- The tread of a robotic mower's drive wheel; two per mower, 120,000 a year.
- Must grip wet grass on a 20° slope and steer by turning the two wheels at different speeds, without tearing the turf.
- Rim: glass-filled polypropylene, 37 mm wide. Its outer face tapers from 95 mm radius at the outside to 94.35 mm at the inside. A wheel cover of 94.7 mm radius sits against the rim's outer end.
- The wheel must stand 109 mm from axle to ground. The arch above it has 124 mm radius.
- Width: up to 45 mm.
- Load: 60 N steady, three times that in shocks. Torque 4.4 N m for minutes, 8 N m at peak, which is 73 N at the ground.
- Sun, mud, fertiliser, 0 to 40 °C.

Grip on wet grass comes from lugs that reach through to the soil, so 10.5 mm of the 14 mm between rim and ground goes to them. The band underneath is about 3.5 mm thick.

There are two rows of twenty wedges, 1.2 mm wide at the tip and about 7 mm at the root: narrow enough to sink in, thick enough to push. One row is turned by half a pitch, so a fresh lug lands every 9°, or 17 mm of travel, and the wheel runs more evenly than with bars right across.

TPE is injected straight onto the rim. A grade that bonds to polypropylene needs neither glue nor a stretched fit, and carries the 73 N over the whole face. Vulcanised rubber would wear longer but would need a separate fitting step on 120,000 wheels.

The mould parts between the rows, and each lug tapers slightly away from that plane. The tread is 40 mm wide, 3 mm more than the rim, and so surrounds the cover's edge.

The part in CadQuery (millimetres):

```python
"""Tyre. z runs outward along the axle, from the tread's inner side."""

from math import radians, tan
import cadquery as cq

DRAFT = 1.0
SLOPE = tan(radians(DRAFT))
AXLE_Z = 109
TYRE_W = 40
TYRE_R = 98.5
RIM_R = 95
LUGS, LUG_BASE = 20, 7


def rim_profile():
    """The rim's outer face, on which the tread is moulded."""
    return [(RIM_R - (TYRE_W - 3) * SLOPE, 0), (RIM_R, TYRE_W - 3)]


def make_tyre():
    mid, edge = TYRE_W / 2, TYRE_R - 0.3
    tyre = (
        cq.Workplane("XZ")
        .polyline([*rim_profile(), (RIM_R, TYRE_W), (edge - 0.6, TYRE_W), (edge, TYRE_W - 0.6), (TYRE_R, mid), (edge, 0.6), (edge - 0.6, 0)])
        .close()
        .revolve(360, (0, 0, 0), (0, 1, 0))
    )
    wedge = [(TYRE_R - 2, -LUG_BASE * 0.6), (AXLE_Z, -0.6), (AXLE_Z, 0.6), (TYRE_R - 2, LUG_BASE * 0.6)]
    for row, end in enumerate((TYRE_W - 1.2, 1.2)):
        lug = cq.Workplane("XY").workplane(offset=mid).polyline(wedge).close().extrude(end - mid, taper=0.6)
        for k in range(LUGS):
            tyre = tyre.union(lug.rotate((0, 0, 0), (0, 0, 1), (k + 0.5 + row / 2) * 360 / LUGS))
    return tyre


result = make_tyre()
```
